- A soft rub strip on the hinged wind cover of a portable instrument. It takes the scuffs on the cover's sloping face beside the hinge, which turns to the front when the cover stands open.
- That face is flat, 49 mm wide and 29 mm from the hinge side to the bend at the top, in moulded PC-ABS.
- The strip should stand proud of the face by 1.5 to 3 mm.
- Nothing else comes near it as the cover swings.
- Loads: tools and hands brushing past.
- Sun, drizzle, dust, -10 to 50 °C.
- 3,000 a year, one on each instrument.

A strip that lives in sun and rain and is there to be rubbed wants a weatherproof rubber, so I use EPDM. It stays soft in the cold, and ozone and sunlight do not crack it.

I make it 2 mm thick, so a flat object meets the rubber before the cover's face. It is 38 mm long, which leaves 5.5 mm at each end of the 49 mm face, and 5 mm wide, to give it a fair area to stick by. The corners are rounded by 1.5 mm so that a passing glove does not catch and lift them. With one thickness and no other features, it is die-cut from sheet and needs no mould.

The part in FreeCAD (millimetres):

```python
"""Cover bar."""

import FreeCAD as App
import Part
from FreeCAD import Vector

BAR_SIZE = (38, 5, 2)


def make_sheet(wide, high, thick, r=0.6):
    sheet = Part.makeBox(wide, high, thick, Vector(-wide / 2, -high / 2, 0))
    upright = [e for e in sheet.Edges if e.BoundBox.ZLength > thick / 2]
    return sheet.makeFillet(r, upright)


result = make_sheet(*BAR_SIZE, 1.5)
Part.show(result)
```
